All the thrust of a small submersible's propeller, 45 N at 5 knots, passes through one ring on its 8 mm shaft into the flange of a PEEK bush, 15 mm across, at 2,200 rpm with sea water as the only lubricant. Taking the bush's face as datum, the propeller's hub bears at 1.6 mm and has a recess 14.5 mm wide that ends at 8.5 mm, and a 3 mm spring pin crosses shaft, ring and hub at 4.5 mm. Twenty-five are made a year.

The running face decides this part. On the bush's flange, from 8 to 15 mm, 45 N makes only 45 / 126 = 0.36 MPa, but a rough face would still wear the PEEK away. I turn the collar from 316, cut face and bore in one chucking so that the face runs true, and polish it. 316 stands up to dives of some hours in sea water, but it can pit in the tight gaps round shaft and neck if it stays wet, so the collar must be rinsed with fresh water after each dive.

The flange is 22 mm across and 1.6 mm thick. It covers the whole bush face and gives the propeller a shoulder outside its recess. Behind it a 14 mm neck, 6.4 mm long, fits the recess with 0.25 mm a side and leaves 3 mm of wall round the shaft. The pin's hole goes through the neck, with 1.4 mm of metal before the flange and 2 mm behind. The bore is reamed to 8 mm.

CAD program (build123d, mm):

```python
"""Thrust collar.

Stations count aft from the vehicle's nose, and the bush's face is at 1259. In the finished solid that face is at y = 0, with +y aft.
"""

import math
from collections import namedtuple
from build123d import *

HULL_R = 75
STEM_D = 10
STERN_END = 1258
PROP_HUB_Y = (1260.6, 1288)
DRIVE_PIN_Y = 1263.5
WET_SHAFT_D = 8
THRUST_COLLAR_D, THRUST_COLLAR_END = (22, 14), 1267
PITCHES = {2.5: 0.45, 3: 0.5, 4: 0.7, 5: 0.8, 6: 1, 9: 0.75, 10: 1, 12: 1, 14: 1}  # ISO 261; fine from M9 up
AHEAD = (0, -1, 0)


def wall(y, clock, r, across=0):
    """A place at a station, clock angle and radius, with its z pointing outward."""
    return Pos(0, y, 0) * Rot(0, -clock, 0) * Pos(across, 0, r)


def facing(point, way):
    """A place with its z pointing the given way."""
    return Plane(origin=point, x_dir=(0, 1, 0) if abs(way[0]) > 0.5 else (1, 0, 0), z_dir=way).location


def outline(corners, origin=(0, 0)):
    """A polygon about an origin, rounded at the corners that give a radius."""
    points = [(c[0] - origin[0], c[1] - origin[1]) for c in corners]
    clockwise = sum(a[0] * b[1] - b[0] * a[1] for a, b in zip(points, points[1:] + points[:1])) < 0
    with BuildSketch() as sketch:
        Polygon(*(points[::-1] if clockwise else points), align=None)
        for point, corner in zip(points, corners):
            if len(corner) > 2:
                fillet(sketch.vertices().sort_by_distance((*point, 0))[0], corner[2])
    return sketch.sketch


def stepped(start, *steps, edge=0.5, bore=False):
    """Corners (radius, length) of a row of cylinders (diameter, end), with a chamfer on each outside edge."""
    sign, corners = -1 if bore else 1, []
    for k, (d, end) in enumerate(steps):
        r = d / 2
        for y, way, other in ((start, 1, k - 1), (end, -1, k + 1)):
            drop = sign * (d - steps[other][0]) / 2 if 0 <= other < len(steps) else edge
            size = min(edge, drop) if d else 0
            corners += [(r - sign * size, y), (r, y + way * size)][::way] if size > 0 else [(r, y)]
        start = end
    return [c for k, c in enumerate(corners) if k == 0 or math.dist(c, corners[k - 1]) > 1e-6]


class Turned(namedtuple("Turned", "outer inner grooves axis recesses", defaults=((), (), "Y", ()))):
    """A round piece: corners (radius, length[, radius of the arc that ends there]); grooves outside and recesses inside (start, width, root diameter)."""

    @property
    def origin(self):
        return self.outer[0][1]

    @property
    def place(self):
        return Pos(0, self.origin, 0) if self.axis == "Y" else Pos(0, 0, self.origin)


def section(piece):
    """The half section of a round piece, which begins at its origin."""
    inner = piece.inner or [(0, piece.origin), (0, piece.outer[-1][1])]
    corners = [(c[0], c[1] - piece.origin, *c[2:]) for c in (*piece.outer, *inner[::-1])]
    with BuildSketch(Plane.XY if piece.axis == "Y" else Plane.XZ) as sketch:
        with BuildLine():
            for a, b in zip(corners, corners[1:] + corners[:1]):
                RadiusArc(a[:2], b[:2], -b[2]) if len(b) > 2 else Line(a[:2], b)
        make_face()
        for start, width, root in piece.grooves:
            with Locations((root / 2, start - piece.origin)):
                Rectangle(HULL_R, width, align=Align.MIN, mode=Mode.SUBTRACT)
        for start, width, root in piece.recesses:
            with Locations((0, start - piece.origin)):
                Rectangle(root / 2, width, align=Align.MIN, mode=Mode.SUBTRACT)
    return sketch.sketch


Bore = namedtuple("Bore", "at d depth kind", defaults=("drill",))
SINKS = {3: 4.2, 3.4: 6.8, 6.6: 13.5, STEM_D: 11.6}


def pilot(hole):
    """Diameter and depth of the drill that goes first."""
    if hole.kind in ("tap", "blind"):
        return round(hole.d - PITCHES[hole.d], 2), hole.depth + 1.6 * PITCHES[hole.d]
    if hole.kind in ("ream", "seal"):
        return round(hole.d - 0.2, 1), hole.depth + 0.6
    return hole.d, hole.depth


def local(holes, place):
    """Holes as seen from a piece's own origin."""
    return [hole._replace(at=place.inverse() * hole.at) for hole in holes]


def drill(holes, place=Pos()):
    """Cuts holes into the part that is being built."""
    for hole in local(holes, place):
        r, (core, deep) = hole.d / 2, pilot(hole)
        mouth = SINKS[hole.d] / 2 if hole.kind in ("sink", "seal", "chamfer") else r
        point = 0 if hole.kind in ("face", "blind", "back") else 0.3 * core
        corners = [(0, 1), (mouth, 1), (mouth, 0), (r, r - mouth), (r, -hole.depth), (core / 2, -hole.depth), (core / 2, -deep), (0, -deep - point)]
        revolve(hole.at * (Plane.XZ * outline(list(dict.fromkeys(corners)))), hole.at.z_axis, mode=Mode.SUBTRACT)


def cross_hole(y, d):
    """The hole for a 3 mm ISO 8752 spring pin through a diameter."""
    return Bore(wall(y, 90, d / 2), 3, d + 1)


THRUST_COLLAR = Turned(stepped(STERN_END + 1, (THRUST_COLLAR_D[0], PROP_HUB_Y[0]), (THRUST_COLLAR_D[1], THRUST_COLLAR_END), edge=0.3))
THRUST_COLLAR_HOLES = [Bore(facing((0, THRUST_COLLAR.origin, 0), AHEAD), WET_SHAFT_D, 10, "ream"), cross_hole(DRIVE_PIN_Y, THRUST_COLLAR_D[1])]

with BuildPart() as collar:
    revolve(section(THRUST_COLLAR), Axis.Y)
    drill(THRUST_COLLAR_HOLES, THRUST_COLLAR.place)

result = collar.part
```
